A radiator thermostat senses the room with a sealed capsule of liquid, and this is its outer shell. Take heights from the middle of the closed end.

With its closing dish it must hold about 19 cm³ round a bellows 15.8 mm across, whose tip is 5.5 mm from the closed end. The dish is steel, 31.2 mm outside. Its edge goes in first and seats at 27.5; its straight wall runs back past 33. The joint must stay tight for good. The liquid reaches 10.4 bar in a hot summer, and the shell must take 15 bar.

A cage surrounds the shell, with almost 36 mm of clear diameter at the open end. The shell goes into it closed end first, past a thread in the cage that leaves 33.6 mm. Four clips at the shell's open end reach in to a 32.1 mm circle and hold the shell's edge at 33. Two bars of the cage back the closed end outside a 25.6 mm circle, and will be formed to suit. Heat must pass quickly from air to liquid. We make 500,000 a year.

Liquid must not seep out over the years, which rules out plastic. A thin metal shell also passes heat quickly. I take drawing steel DC01, 0.8 mm thick, tinned so that the dish can be soldered in.

The shell is 32.2 mm across and 33 mm deep. Its blank is about 72 mm, or 2.2 times the diameter, which is too much for one draw, so it takes two; a third stroke forms the step and the flare.

The closed end is crowned to a 55 mm radius. At 15 bar that gives 1.5 x 55/(2 x 0.8) = 52 MPa in the crown itself, where a flat end would see about 410 MPa at its edge. The 4 mm corner radius is five thicknesses, which suits drawing.

Near the mouth the wall steps out to 32.9 mm. The step seats the dish's edge at 27.5, and the wider bore leaves 0.05 mm a side for solder. The last 0.8 mm flares to 33.4 mm, which leads the dish in and gives the clips an edge to hold. It passes the cage's thread with 0.1 mm a side, so it can't be made wider.

The part in CadQuery (millimetres):

```python
"""Sensor cup."""

import math
import cadquery as cq

CUP_T, CUP_R, CUP_Z, CUP_TOP, CUP_ROUND, CROWN_R = 0.8, 16.1, 48, 81, 4, 55
MOUTH_R, STEP_SLOPE, RIM_R, RIM_H = 16.45, 35, 16.7, 0.8  # the cup's mouth is flared to lead the plate in, and stepped to seat it
PLATE_Z = 44
PLATE_H = 9.5
SOLDER_GAP = 0.05


def rise(length, degrees=0.6):
    """What a draft or slope adds over a length."""
    return length * math.tan(math.radians(degrees))


def crowned(wall, grow):
    """A round body that stands on the sensor's crown at z = 0, grown by so much; its wall runs on through the (r, z) points."""
    crown = CROWN_R + grow
    # the knuckle's round touches the crown at this angle from the axis
    angle = math.asin((CUP_R - CUP_ROUND) / (CROWN_R - CUP_ROUND))
    knuckle_z = CROWN_R - (CROWN_R - CUP_ROUND) * math.cos(angle)
    return (
        cq.Workplane("XZ")
        .moveTo(0, -grow)
        .threePointArc(
            (crown * math.sin(angle / 2), CROWN_R - crown * math.cos(angle / 2)),
            (crown * math.sin(angle), CROWN_R - crown * math.cos(angle)),
        )
        .tangentArcPoint((CUP_R + grow, knuckle_z), relative=False)
        .polyline(wall, includeCurrent=True)
        .lineTo(0, wall[-1][1])
        .close()
        .revolve(360, (0, 0, 0), (0, 1, 0))
    )


def cup_form(depth, grow=0):
    """The sensor cup's outside, standing on its crown at z = 0, with the step on which the plate's rim seats; grown by so much all round."""
    seat = CUP_TOP - PLATE_Z - PLATE_H + rise(SOLDER_GAP, 90 - STEP_SLOPE) - rise(CUP_T + grow, STEP_SLOPE / 2)
    wall = [(CUP_R, seat - rise(MOUTH_R - CUP_R, 90 - STEP_SLOPE)), (MOUTH_R, seat), (MOUTH_R, depth - RIM_H), (RIM_R, depth)]
    return crowned([(r + grow, z) for r, z in wall], grow)


cup = cup_form(CUP_TOP - CUP_Z).cut(cup_form(CUP_TOP - CUP_Z, -CUP_T))

result = cup
```
